- Houses the roller drive of a pool robot, mostly under water, to IPX7. 20,000 a year.
- Datum: the output axis at the case's inboard face; x aft, y up, z outboard.
- Tunnel wall: z -5.5 to -2.5, with a 21.1 mm hole on the axis.
- Roof bosses: tops at y 40, with pilots at x 12 and 26, z -23.
- On the axis: a 6 x 16 x 7 shaft seal facing the tunnel, and a 6 x 13 x 5 bearing at z 1 to 6.
- Worm wheel: 28.2 mm across, z 14 to 19.
- Motor: upright at x 17.55, z 16.5; 24.4 mm across, from y -18 down to -53. Its plate is 27 x 2 mm, at y -18. The worm's end bearing is 10 x 3 mm, at y 7.8.
- Lid: lies on the rim at z 30. It carries the output shaft's outer bearing, 4 x 13 x 5 at z 24 to 29, and blocks for the outer corners of the motor plate and of the worm's end bearing.
- Motor lead: enters from above through an M12 gland.
- Output load: 18 N at the pinion when jammed.
- Room: x -24 to 46, y -80 to 70, z up to 40 with the lid.

The case must hold seal, bearing, worm and wheel in line and keep water out. An ABS tub, moulded in one piece with 2.2 mm walls and open outboard, lets bearing, wheel, worm and motor go in from one side.

Seal and bearing sit back to back on a common shoulder. The seal's seat is in a 21 mm nose that fills the hole in the tunnel wall. Both seats are slightly under size and grip on a short straight land; the rest is drafted, so that the parts start easily.

Slotted blocks on the floor take the corners of the motor plate and of the worm's end bearing. With the bearing's seat they set the worm's distance from the wheel at the floor; the lid's blocks and bearing set it at the rim. A lid that sits a little aside thus moves worm and wheel nearly alike.

The motor plate's aft block runs on into the tub's wall. If it ended 1.3 mm behind its slot, as the other blocks do, it would stand only 0.6 mm from the wall, and the mould's steel in that gap, nearly 4 mm high, would bend or break. The plastic there is 4.1 mm thick, about as much as the flange.

The rim is a flange 4 mm thick, with a groove 3.2 mm wide and 2 mm deep for a 2.6 mm gasket, which is squeezed by 23 %. Eight screws, at most 47 mm apart, stand outside the groove, so none of them pierces the seal.

A shelf reaches inboard over the tunnel to the roof bosses. A slide forms its screw holes and the gland's hole.

The model, in CadQuery:

```python
"""Gear case."""

import math
import cadquery as cq

HULL_WALL = 3.0  # chassis
THIN = 2.2  # small mouldings
DRAFT = 1.0
CORE_DRAFT = 0.6  # bores, ribs and sliding faces
PILOT = 2.4
CLEAR = 3.3
BOSS_D = 6.4
BOSS_H = 9.0
ROOF_Z = 122
ROOF_TOP = ROOF_Z + HULL_WALL
ROLLER_Z = 94
WORM_MODULE = 0.6
WORM_WHEEL_TEETH = 45
WORM_D = 8
WORM_X = (WORM_MODULE * WORM_WHEEL_TEETH + WORM_D) / 2 + 0.05
CASE = [(-16, -12, 12), (2, -32, 8), (2, -59, 5), (33.5, -59, 5), (33.5, 40.8, 5), (6, 40.8, 5), (-16, 12, 14)]  # inside, at the rim
CASE_H, CASE_SCREWS = 30, [(41.3, 8), (37.5, 44.8), (3, 48), (-18.5, 21.5), (-14.5, -25.5), (-2, -63), (37.5, -63), (41.3, -28)]
CASE_MOUNTS, CASE_GLAND_X = [(12, -23), (26, -23)], 20
SEAL_D, SEAL_W, SEAL_Z, NOSE_D = 16, 7, -8, 21
BEARING_D, BEARING_W, BEARING_Z = 13, 5, (1, 24)  # 686 and 624
SEAT_GRIP = 2.8  # the straight land at the bottom of a seat; the rest is drafted
MOTOR_FACE = -18
MOTOR_PLATE_W = 27
MOTOR_PLATE_T = 2
STEADY_Y, STEADY_W, STEADY_T = 7.8, 10, 3  # the bearing beyond the worm
GROOVE_W = 3.2
GROOVE_H = 2
LAND = 1.3
FLANGE_T = 4
GLAND_D = 12


def tan(degrees):
    return math.tan(math.radians(degrees))


def corners(outline, inset=0.0):
    """The outline's corners, moved in by inset: place, way in, way out and radius."""
    flat = [cq.Vector(p[0], p[1]) for p in outline]
    hand = math.copysign(1, sum(a.cross(b).z for a, b in zip(flat, flat[1:] + flat[:1])))
    for before, here, after, given in zip(flat[-1:] + flat, flat, flat[1:] + flat[:1], outline):
        a, b = (here - before).normalized(), (after - here).normalized()
        radius = given[2] if len(given) > 2 else 0
        inward = cq.Vector(-a.y - b.y, a.x + b.x) * (hand / (1 + a.dot(b)))
        yield here + inward * inset, a, b, radius and max(radius - inset * hand * math.copysign(1, a.cross(b).z), 0.3)


def contour(outline, level, inset=0.0):
    """The closed wire of an outline, with its corners rounded."""
    path = cq.Workplane("XY", origin=(0, 0, level))
    for i, (here, a, b, radius) in enumerate(corners(outline, inset)):
        half = math.acos(max(min(a.dot(b), 1), -1)) / 2
        first = here - a * (radius * math.tan(half))
        path = path.lineTo(first.x, first.y) if i else path.moveTo(first.x, first.y)
        if radius:
            middle = here + (b - a).normalized() * (radius * (1 / math.cos(half) - 1))
            last = here + b * (radius * math.tan(half))
            path = path.threePointArc((middle.x, middle.y), (last.x, last.y))
    return path.close()


def Pad(outline, start, end, draft=0.0, inset=0.0):
    """An outline extruded from start to end; it narrows toward the end by the draft."""
    first = contour(outline, start, inset)
    if not draft:
        return first.extrude(end - start)
    second = contour(outline, end, inset + abs(end - start) * tan(draft))
    return cq.Workplane(obj=cq.Solid.makeLoft([first.val(), second.val()], True))


def Pegs(d, start, end, draft, at=((0, 0),)):
    """Round bosses or holes of diameter d at start, one at each place; they narrow toward the end by the draft."""
    length = abs(end - start)
    return cq.Workplane("XY").newObject(
        [cq.Solid.makeCone(d / 2, d / 2 - length * tan(draft), length, cq.Vector(x, y, start), cq.Vector(0, 0, math.copysign(1, end - start))) for x, y in at]
    )


def nearest(wire, spot):
    """The point of a rim that is nearest to a spot outside it."""
    vertex = cq.Vertex.makeVertex(spot.x, spot.y, spot.z)
    edge = min(wire.Edges(), key=lambda e: e.distance(vertex))
    if edge.geomType() == "CIRCLE":
        centre = edge.arcCenter()
        return centre + (spot - centre).normalized() * edge.radius()
    start, along = edge.startPoint(), edge.tangentAt(0)
    return start + along * (spot - start).dot(along)


def case_ears(outline, screws, start, end, d=BOSS_D + 0.6):
    """Ears that tie each screw to the nearest part of a rim."""
    rim = contour(outline, 0).val()
    ears = []
    for x, y in screws:
        screw = cq.Vector(x, y, 0)
        near = nearest(rim, screw)
        out = (screw - near).normalized()
        side, root, tip = cq.Vector(-out.y, out.x) * (d / 2), near + out * 3, screw + out * (d / 2)
        ear = [(p.x, p.y, r) for p, r in ((root - side, 0), (tip - side, d / 2 - 0.1), (tip + side, d / 2 - 0.1), (root + side, 0))]
        ears.append(Pad(ear, start, end, DRAFT).val())
    return cq.Workplane("XY").newObject(ears)


def sealed_tub(outline, screws, floor, rim):
    """A tub whose rim carries a gasket groove and the bosses of its lid's screws."""
    groove = Pad(outline, rim, rim - GROOVE_H, inset=-LAND - GROOVE_W).cut(Pad(outline, rim, rim - GROOVE_H, inset=-LAND))
    return (
        Pad(outline, rim, floor, DRAFT, inset=-THIN)
        .union(Pad(outline, rim, rim - FLANGE_T, DRAFT, inset=-2 * LAND - GROOVE_W))
        .union(case_ears(outline, screws, rim, rim - FLANGE_T))
        .union(Pegs(BOSS_D - 0.4, rim - 1, rim - 12, CORE_DRAFT, screws))
        .cut(Pad(outline, rim, floor + THIN, DRAFT))
        .cut(groove)
        .cut(Pegs(PILOT, rim, rim - 10.2, CORE_DRAFT, screws))
    )


def plate_blocks(start, end):
    """Slotted blocks that hold the corners of the motor plate and of the worm's steady."""
    blocks = []
    for y0, thick, wide, grip in ((MOTOR_FACE, MOTOR_PLATE_T, MOTOR_PLATE_W, 4), (STEADY_Y, STEADY_T, STEADY_W, 2.5)):
        for way in (-1, 1):
            x0, x1, y1 = WORM_X + way * (wide / 2 - grip), WORM_X + way * (wide / 2 + 0.1), y0 + thick
            back = CASE[3][0] + 0.5 if (y0, way) == (MOTOR_FACE, 1) else x1 + way * 1.3  # the motor plate's aft block runs into the wall, since a gap there would leave a thin blade of mould steel
            block = [(x0, y0 - 1.6), (back, y0 - 1.6), (back, y1 + 1.6), (x0, y1 + 1.6), (x0, y1 + 0.05), (x1, y1 + 0.05), (x1, y0 - 0.05), (x0, y0 - 0.05)]
            blocks.append(Pad(block, start, end, DRAFT).val())
    return cq.Workplane("XY").newObject(blocks)


shelf = ROOF_TOP + BOSS_H - ROLLER_Z
case = (
    sealed_tub(CASE, CASE_SCREWS, 0, CASE_H)
    .union(Pegs(NOSE_D, 1, SEAL_Z, DRAFT))
    .union(Pegs(BEARING_D + 4.6, 1, BEARING_Z[0] + BEARING_W, DRAFT))
)

seats = (
    cq.Workplane("XZ")
    .polyline([
        (0, SEAL_Z),
        (SEAL_D / 2 + 0.4, SEAL_Z),
        (SEAL_D / 2 + 0.02, SEAL_Z + 0.8),
        (SEAL_D / 2 - 0.05, SEAL_Z + SEAL_W - SEAT_GRIP + 0.3),
        (SEAL_D / 2 - 0.05, SEAL_Z + SEAL_W + 0.3),
        (5.3, SEAL_Z + SEAL_W + 0.3),
        (5.4, BEARING_Z[0]),
        (BEARING_D / 2 - 0.03, BEARING_Z[0]),
        (BEARING_D / 2 - 0.03, BEARING_Z[0] + SEAT_GRIP),
        (BEARING_D / 2 + 0.02, BEARING_Z[0] + BEARING_W - 0.4),
        (BEARING_D / 2 + 0.3, BEARING_Z[0] + BEARING_W),
        (0, BEARING_Z[0] + BEARING_W),
    ])
    .close()
    .revolve(360, (0, 0, 0), (0, 1, 0))
)
case = case.cut(seats).union(plate_blocks(THIN - 0.2, 6))

# shelf that is screwed to the roof
x0, x1 = CASE_MOUNTS[0][0] - 5, CASE_MOUNTS[1][0] + 5
case = case.union(
    Pad([(x0, shelf), (x1, shelf), (x1, shelf + THIN), (x0, shelf + THIN)], 0, CASE_MOUNTS[0][1] - 5, CORE_DRAFT, inset=CASE_MOUNTS[0][1] * tan(CORE_DRAFT))
)
mount_holes = cq.Workplane("XZ", origin=(0, shelf - 1, 0)).pushPoints(CASE_MOUNTS).circle(CLEAR / 2).extrude(-5)
gland_hole = cq.Workplane("XZ", origin=(0, CASE[4][1] - 1.5, 0)).center(CASE_GLAND_X, 14).circle((GLAND_D + 0.3) / 2).extrude(-5.5)

result = case.cut(mount_holes).cut(gland_hole)
```
